At the foot of each strut of an adjustable leg support, an M8 screw with a 14 mm button head goes into the end of the pivot axle. Something has to pass the screw's pull on to the strut and keep the strut on its axle.

The strut's hole is 12 mm, and up to 12.8 mm at its mouth. Around it there is a flat steel face of 40 mm diameter. On the left, the axle ends 0.5 mm inside this face, and up to 6 kN of screw pull must reach the strut to keep its locking teeth shut. On the right, the axle ends 0.5 mm outside the face; there the screw is only nipped up and the strut stays free to turn. The same piece should do both.

It is in plain view at shin height, gets wiped with disinfectant, and may stand out 8 mm at most, not counting the screw's head. Two per machine make 800 a year.

This is a thick washer, turned from stainless 303 bar: it stands up to wiping, cuts freely and is parted off complete.

The outside is 22 mm. Against a 12.8 mm mouth that leaves a ring of 251 mm², so 6 kN presses on the strut with 24 MPa. Most of the screw's 14 mm head lies over the mouth, so the pull bends the cap like a dish. With a lever of about 2 mm, 6,000 x 2 / 2π = 1,900 N mm on a ring section of 18 mm³ gives about 106 MPa. A thickness of 4 mm is enough for that, and stays well inside the 8 mm allowed.

The bore is 8.5 mm, clear of the M8 screw but smaller than the axle. On the right the cap therefore seats on the axle's end and leaves the strut its 0.5 mm of play. The inner face is plain and flat to suit both sides. A 1 mm chamfer takes the sharp edge off the outer rim, where a shin may touch it.

CAD program (build123d, mm):

```python
"""Foot cap."""

import math
from build123d import *

CAP_D = 22
CAP_T = 4
CAP_BORE = 8.5


def sin(a):
    return math.sin(math.radians(a))


def tan(a):
    return math.tan(math.radians(a))


def rounded_edges(corners, closed):
    """Lines through corners (x, y) or (x, y, radius)."""
    spots, runs = [Vector(*c[:2]) for c in corners], []
    for k, (corner, p) in enumerate(zip(corners, spots)):
        if len(corner) < 3 or corner[2] <= 0:
            runs.append((p, None, p))
            continue
        a, b = (spots[k - 1] - p).normalized(), (spots[(k + 1) % len(spots)] - p).normalized()
        half = a.get_angle(b) / 2
        reach, inward = corner[2] / tan(half), corner[2] / sin(half) - corner[2]
        runs.append((p + a * reach, p + (a + b).normalized() * inward, p + b * reach))
    edges = []
    for k, run in enumerate(runs):
        if run[1] is not None:
            edges.append(Edge.make_three_point_arc(*run))
        ahead = runs[(k + 1) % len(runs)][0]
        if (closed or k + 1 < len(runs)) and (ahead - run[2]).length > 1e-6:
            edges.append(Edge.make_line(run[2], ahead))
    return edges


def facing_up(edges, plane):
    face = Face(Wire(edges))
    return plane * (face if face.normal_at().Z > 0 else -face)


def outline(corners, plane=Plane.XY):
    return facing_up(rounded_edges(corners, True), plane)


def half_section(*corners):
    """(radius, z) corners of a piece that is round about Z."""
    return outline(corners, Plane.XZ)


with BuildPart() as cap:
    revolve(half_section((CAP_BORE / 2, 0), (CAP_D / 2, 0), (CAP_D / 2, CAP_T - 1), (CAP_D / 2 - 1, CAP_T), (CAP_BORE / 2, CAP_T)), Axis.Z)

result = cap.part
```
